Inside the side wall of a mains appliance, two of these close on each other round the supply cord, so that a pull never reaches the terminals.

- Cord: round silicone sheath, 6.5 mm across, running level along the wall.
- Wall: 0.6 mm steel, 167.9 mm inner radius, with two 3.4 mm holes, 9 mm above and 9 mm below the cord's axis.
- Free depth from the wall: 15 mm. Free height: 17 mm each way from the axis.
- Pull on the cord: 100 N, without cutting the sheath.
- The wall reaches 95 °C. The part lies beside mains conductors and must not feed a flame.
- Fitted by hand, either way round.
- 100,000 a year.

Since both pieces of a pair can be alike, one mould serves. Flame-retardant PA6-GF30 stands the heat and is stiff enough to keep its squeeze.

Each half is a block 30 x 10 x 4.4 mm with a groove 2.9 mm deep. When the faces meet, the gap is 5.8 mm, so the 6.5 mm sheath is squeezed by 11%. Two flat-topped ribs with sloping sides, 0.4 mm high, raise that to 23% locally without a sharp edge. The faces set the squeeze, not the fitter's hand. The groove is 7.7 mm wide at its mouth, which gives the silicone room to spread.

Two M3 x 12 screws come through the wall. Each half has hexagonal pockets, 5.7 mm across flats and 1.6 mm deep, that keep the nuts from turning; those against the wall stay empty. Sides, holes and pockets are tapered for release. Whether it holds 100 N is to be tested.

The model, in CadQuery:

```python
"""Cord clamp."""

import math

import cadquery as cq

m3_clear = 3.4
clamp_l, clamp_w, clamp_h, clamp_screw_y = 30, 10, 4.4, 9
groove_r, groove_depth, tooth_h, tooth_x = 4, 2.9, 0.4, 2.5
nut_trap, nut_trap_h = 5.7, 1.6
screw_points = [(0, -clamp_screw_y), (0, clamp_screw_y)]


def clamp_block():
    # drawn from its wide face up, then turned over
    block = (
        cq.Workplane("XY")
        .placeSketch(cq.Sketch().rect(clamp_w, clamp_l).vertices().fillet(2))
        .extrude(clamp_h, taper=3)
        .rotate((0, 0, 0), (1, 0, 0), 180)
        .translate((0, 0, clamp_h))
    )
    # the nut traps are nut_trap across flats at their floor and widen towards their mouth
    trap_mouth = nut_trap + 2 * nut_trap_h * math.tan(math.radians(1))
    traps = (
        cq.Workplane("XY")
        .pushPoints(screw_points)
        .polygon(6, trap_mouth / math.cos(math.radians(30)))
        .extrude(nut_trap_h, taper=1)
    )
    return block.cut(traps)


# the groove, with two ribs that bite the sheath
teeth = [(x + dx, groove_r - tooth_h * (abs(dx) < 1)) for x in (-tooth_x, tooth_x) for dx in (-1.2, -0.4, 0.4, 1.2)]
groove = (
    cq.Workplane("XZ", origin=(0, 0, clamp_h - groove_depth + groove_r))
    .polyline([(-clamp_w, 0), (-clamp_w, groove_r), *teeth, (clamp_w, groove_r), (clamp_w, 0)])
    .close()
    .revolve(360, (0, 0, 0), (1, 0, 0))
)

screw_hole = cq.Solid.makeCone(m3_clear / 2, m3_clear / 2 + 0.08, clamp_h)
screw_holes = cq.Workplane("XY").pushPoints(screw_points).eachpoint(lambda loc: screw_hole.moved(loc))

result = clamp_block().cut(groove).cut(screw_holes)
```
